A small motor lies loose in half-round notches between the two halves of a plastic gearbox. I need something in the closing half that keeps it seated and stops it from turning once the box is shut.

Measure from the motor's axis. The can is 7 mm in diameter and 16 mm long. On the closing half, two ribs run along the axis, 1.6 mm above and below it. Their edges face the can 7.6 mm from the axis. Two cross ribs leave 7.4 mm free along the axis; up and down there is room for 9 mm.

The motor gives 0.14 mN m at stall. The two mouldings scatter by a few tenths of a millimetre, and the can must not be dented. It is dry inside. The part must stay on its half while the box is open. 100,000 a year.

The gap between can and ribs is 7.6 - 3.5 = 4.1 mm, and it varies with two mouldings. A rigid block would either rattle or crush the can, so this is a block of soft foam.

It is 5 mm thick, which squeezes it by 0.9 mm. That is enough to keep pressing when the gap grows by a few tenths. Holding the motor still takes little: 0.14 mN m at a radius of 3.5 mm is 0.04 N at the can's surface.

Along the axis it is 6 mm long, which leaves 0.7 mm at each cross rib, so that it drops in without catching. Across, it is 8 mm wide, a little more than the can, and it covers both ribs.

It is blanked from self-adhesive sheet. The adhesive keeps it on the open half and adds grip on the can. A plain rectangle wastes no sheet and has no wrong face.

The part in build123d (millimetres):

```python
"""Motor pad, drawn unsqueezed.

x runs across the motor's axis and y along it; z counts from the edges of the two ribs, 7.6 mm from the axis, toward the can.
"""

import math
from build123d import *

def polar(at, radius, angle):
    return at[0] + radius * math.cos(math.radians(angle)), at[1] + radius * math.sin(math.radians(angle))


def bearing(a, b):
    return math.degrees(math.atan2(b[1] - a[1], b[0] - a[0]))


DRAFT = 1
MOTOR_PAD_L = 6
FOAM_B = 8
FOAM_T = 5


def outline(corners):
    """The face inside a line drawn anticlockwise through corners (x, y) and round circles (x, y, r)."""
    corners = [(*c, 0)[:3] for c in corners]
    runs = []
    for a, b in zip(corners, corners[1:] + corners[:1]):
        out = bearing(a, b) - math.degrees(math.acos((a[2] - b[2]) / math.dist(a[:2], b[:2])))
        runs.append((polar(a, a[2], out), polar(b, b[2], out), b[2]))
    with BuildSketch() as shape:
        with BuildLine():
            for (start, end, radius), (following, _, _) in zip(runs, runs[1:] + runs[:1]):
                run = Line(start, end)
                if radius and math.dist(end, following) > 1e-6:
                    TangentArc(end, following, tangent=run % 1)
        make_face()
    return shape.sketch


def rectangle(x0, x1, y0, y1):
    return outline([(x0, y0), (x1, y0), (x1, y1), (x0, y1)])


def pad(sketch, z0, z1, taper=DRAFT, mode=Mode.ADD):
    """Extrudes the sketch from z0 to z1, narrowing by the taper."""
    way = math.copysign(1, z1 - z0)
    with BuildPart() as body:
        extrude(Pos(0, 0, z0) * sketch, amount=abs(z1 - z0), dir=(0, 0, way))
        if taper:
            draft(body.faces() - body.faces().filter_by(Plane.XY), Plane((0, 0, z0), z_dir=(0, 0, way)), taper)
    add(body.part, mode=mode)


length = MOTOR_PAD_L

with BuildPart() as strip:
    pad(rectangle(-FOAM_B / 2, FOAM_B / 2, -length / 2, length / 2), 0, FOAM_T, 0)

result = strip.part
```
